Half of a bipolar plate: hydrogen on its front, deionised coolant behind. Origin: cell centre; millimetres; 300,000 a year.
- Cell 420 x 150, corners 8. Passages, u/v/size: hydrogen -186.5/56 in, 186.5/-48 out, 31 x 24; coolant 189.5/-8 and -189.5/16, 25 x 40; air 186.5/44 and -186.5/-36, 31 x 48.
- Electrode 266 x 127.5, centred at v 4, lies 0.4 above the flat front under 1 MPa. Its framing film lies 0.5 above it.
- The gasket's window is 329 x 128. Beside the coolant passages a seal lip at u ±167.5 needs a flat seat.
- The cathode half, flat against the back, takes the coolant on from u ±171.5 inward.
- At the hydrogen gates the film needs support at u ±167.5.
- Hydrogen should cross the field three times.
- The cell pitch allows a wall of 0.1.

With 0.1 mm to spend and 300,000 a year, this is stamped 316L foil. Every feature is pressed toward the hydrogen side, so the back stays flat for welding and coolant runs inside the forms. Bare 316L won't do against the electrode: its oxide film resists the current, and the iron it gives off harms the membrane. So the hydrogen face gets a conductive coating of carbon, a micron or less thick. It is sputtered on after the two halves are welded, so that it covers the welds too, and the back stays bare for them.

The field has 51 lands, 0.4 high at 2.5 pitch, which touch the electrode. Sloping flanks help the foil draw, but with sharp bends it would stretch by about 17% over the lands, and tear at the bends. So every bend has an inside radius of 0.15, which brings the stretch down to about 14% and leaves each land a flat top some 0.8 wide. The program draws the radius at the foot and top of each form as one flat that touches it and stays within 0.01 of it, so its land tops measure 0.9. It leaves the corners sharp where forms end or run into each other; the press tools are rounded to the same radius there too.

At each end four galleries, 0.3 high, spread the coolant between the lands. The film lies at 0.5, so hydrogen still passes over them, and rows of small vanes hold the film up. Nine ribs at each hydrogen gate support it where the lip on its other face presses.

Coolant enters and leaves through 16 tunnels at each coolant passage. They stop at u 169.5, short of the lip at 167.5, and overlap the cathode half's tunnels by 2, so the lip lies on flat foil.

One dam at each end, on opposite sides of the middle, reaches 0.35 into the gasket. Together they fold the hydrogen's way into three passes.

The model, in FreeCAD:

```python
"""Anode plate. Its hydrogen face is coated with carbon once it is welded to the cathode plate."""

import math
import FreeCAD as App
import Part
from FreeCAD import Vector

CELL_W = 420
CELL_H = 150
CELL_R = 8
FOIL, LAND_H, FLANK = 0.1, 0.4, 35
BEND_R = 0.15  # inside the bends; each is drawn as one flat that touches the round, and stays within 0.01 of it
MEA_T, FILM_T = 0.4, 0.2  # the clamped electrodes, and the film that frames them
PLATE_GAP = 2 * LAND_H + MEA_T
CELL_PITCH = PLATE_GAP + 2 * FOIL
FIELD_V = 4  # field and passages lie this far above the middle, so that their floor drains into the air outlet
LANDS, LAND_PITCH, LAND_W, LAND_L = 51, 2.5, 1.5, 270  # feed ribs and coolant tunnels have the same pitch and width
ACTIVE_L, ACTIVE_H = 266, LANDS * LAND_PITCH
HEADER_OUT, HEADER_R = 202, 3
HEADERS = {"air": (40, 31, 48), "coolant": (-12, 25, 40), "hydrogen": (-52, 31, 24)}  # v in the field, width and height at +u; half a turn gives those at -u
GALLERIES, GALLERY_U, GALLERY_PITCH, GALLERY_W, GALLERY_H = 4, 146.5, 7, 4.5, 0.3  # coolant spreads inside them, gas over and between them; 83 MPa a bar
VANES, VANE_PITCH, VANE_L, FEED_L = 17, 7.5, 4.5, 5
DAM_V, DAM_BITE = -20, 0.35  # two dams press into the gasket, and send the hydrogen along the field three times
TUNNEL_LAP = 2  # here the coolant changes from the anode plate's tunnels to the cathode plate's
LIP_IN = 167.5
LIP_COOLANT = 173.5
FIELD_L = 329
SENSE_TAB_L, SENSE_TAB_H, SENSE_TAB_V = 5, 10, -32  # beside the air outlet


def row(count, pitch, middle=0):
    return [middle + (k - (count - 1) / 2) * pitch for k in range(count)]


def rounded_box(u, v, width, height, radius, thickness):
    """A box on z = 0 with its middle at u, v and its upright edges rounded."""
    box = Part.makeBox(width, height, thickness, Vector(u - width / 2, v - height / 2, 0))
    return box.makeFillet(radius, [e for e in box.Edges if e.BoundBox.ZLength > thickness / 2])


def passages(hand=1):
    """u, v, width and height of the six openings that line up to form the supply and return passages."""
    return [(hand * end * (HEADER_OUT - width / 2), FIELD_V + end * v, width, height) for end in (1, -1) for v, width, height in HEADERS.values()]


def header_holes(hand=1):
    return [rounded_box(u, v, width, height, HEADER_R, CELL_PITCH) for u, v, width, height in passages(hand)]


def at_both_ends(features):
    """Features at +u, given from the middle of the field, and their twins half a turn on."""
    return [(end * u, FIELD_V + end * v, *sizes) for end in (1, -1) for u, v, *sizes in features]


def tunnels(gas):
    """u, v and length of the coolant's way in a half plate at +u. It passes behind each lip in the other half, so that both lips lie on flat foil."""
    v, width, height = HEADERS["coolant"]
    change = (LIP_IN + LIP_COOLANT) / 2
    inner, outer = {
        "air": (row(GALLERIES, GALLERY_PITCH, GALLERY_U)[-1], change + TUNNEL_LAP / 2),
        "hydrogen": (change - TUNNEL_LAP / 2, HEADER_OUT - width + HEADER_R),
    }[gas]
    return [((inner + outer) / 2, at, outer - inner) for at in row(int(height / LAND_PITCH), LAND_PITCH, v)]


def plate_forms(gas):
    """What the press raises on a half plate: u, v, length, width and height.

    Gas runs between the forms, coolant inside them. Feed ribs and tunnels carry the membrane's film behind the lip on its other face, and vanes carry it over the galleries.
    """
    fed_v, _, fed_h = HEADERS[gas]
    to_film, dam_l = (PLATE_GAP - FILM_T) / 2, (FIELD_L - ACTIVE_L) / 2 + DAM_BITE
    ribs = [(u, v, VANE_L) for u in row(GALLERIES - 1, GALLERY_PITCH, GALLERY_U) for v in row(VANES, VANE_PITCH)]
    ribs += [(LIP_IN, v, FEED_L) for v in row(int(fed_h / LAND_PITCH), LAND_PITCH, fed_v)] + tunnels(gas)
    if gas == "hydrogen":
        ribs.append(((ACTIVE_L + dam_l) / 2, DAM_V, dam_l))
    galleries = [(u, 0, GALLERY_W, ACTIVE_H, GALLERY_H) for u in row(GALLERIES, GALLERY_PITCH, GALLERY_U)]
    lands = [(0, v, LAND_L, LAND_W, LAND_H) for v in row(LANDS, LAND_PITCH, FIELD_V)]
    return lands + at_both_ends(galleries + [(*rib, LAND_W, to_film) for rib in ribs])


def plate_relief(gas, hand, lift):
    """The raised forms on the coolant face (lift 0: the punch), or on the gas face (lift FOIL: the die)."""
    grow = 2 * lift * math.tan(math.radians(45 - FLANK / 2))
    upright = App.Rotation(Vector(1, 0, 0), 90)  # a wedge narrows along its y
    lean, turn = math.tan(math.radians(FLANK)), math.radians(90 - FLANK)
    # How far the flats at the foot and at the top reach from the sharp bend
    foot, crown = [radius * (math.tan(turn / 2) - math.tan(turn / 4)) for radius in (BEND_R + FOIL - lift, BEND_R + lift)]
    ridges = []
    for u, v, length, width, height in plate_forms(gas):
        x, z = (length + grow) / 2, (width + grow) / 2
        low, high = foot * math.sin(turn), height - crown * math.sin(turn)
        levels = [(0, -foot), (low, low * lean), (high, high * lean), (height, height * lean + crown)]  # each with its inset
        tiers = [Part.makeWedge(a - x, bottom, a - z, b - z, b - x, x - a, top, z - a, z - b, x - b) for (bottom, a), (top, b) in zip(levels, levels[1:])]
        ridge = tiers[0].multiFuse(tiers[1:])
        ridge.Placement = App.Placement(Vector(hand * u, v, lift), upright)
        ridges += ridge.Solids
    return ridges


def plate_outline(hand, tab):
    outline = rounded_box(0, 0, CELL_W, CELL_H, CELL_R, FOIL)
    if tab:
        corner = Vector(-hand * CELL_W / 2 - SENSE_TAB_L, SENSE_TAB_V - SENSE_TAB_H / 2, 0)
        outline = outline.fuse(Part.makeBox(2 * SENSE_TAB_L, SENSE_TAB_H, FOIL, corner)).removeSplitter()
    return outline


gas = "hydrogen"
hand = 1

plate = plate_outline(hand, gas == "air")
plate = plate.multiFuse(plate_relief(gas, hand, FOIL))
plate = plate.cut(plate_relief(gas, hand, 0))
plate = plate.cut(header_holes(hand))

result = plate.removeSplitter()
Part.show(result)
```
